- Closes a service hole of 68.6 mm diameter in the floor of a robot arm's turret. The hole gives access to the waist joint's screws and is opened only for repair.
- From the hole's centre: four M4 threads, 9 mm deep, at x = ±30, y = ±30.
- It lies in a recess 78 mm square with corners of 8.5 mm radius.
- Under it is a soft seal held at 2 mm by a metal spacer on each screw.
- Load: water pressure at 1 m depth, about 10 kPa, and the push of the seal.
- Washing and coolant from above. It should match the painted arm.
- 400 a year.

This is a flat lid, so it is laser cut from mild steel sheet and painted. No tool has to be made for 400 a year.

The outline is 75 mm square with 7 mm corners. That leaves 1.5 mm all round in the recess, so it drops in and lifts out easily, and still gives the seal 3.2 mm of land beside the hole.

At 3 mm it is far stiffer than the load needs. Water at 10 kPa presses on the hole with 37 N, which bends a 75 mm wide strip over the 60 mm between screws by about 0.003 mm, so the seal stays evenly squeezed. The four 4.5 mm holes let M4 screws through with room for scatter. An M4 × 12 passes 5 mm of plate and spacer and keeps 7 mm of thread.

The part in CadQuery (millimetres):

```python
"""Hatch plate."""

import cadquery as cq

CLEARANCE = {3: 3.4, 4: 4.5, 5: 5.5, 6: 6.6, 8: 9, 10: 11}


def corners(x, y):
    return [(x, y), (-x, y), (-x, -y), (x, -y)]


HATCH_SIZE = 75
HATCH_R = 7
HATCH_T = 3
HATCH_SCREWS = corners(30, 30)


plate = (
    cq.Workplane("XY")
    .rect(HATCH_SIZE, HATCH_SIZE)
    .extrude(HATCH_T)
    .edges("|Z")
    .fillet(HATCH_R)
    .cut(
        cq.Workplane("XY")
        .pushPoints(HATCH_SCREWS)
        .circle(CLEARANCE[4] / 2)
        .extrude(HATCH_T)
    )
)

result = plate
```
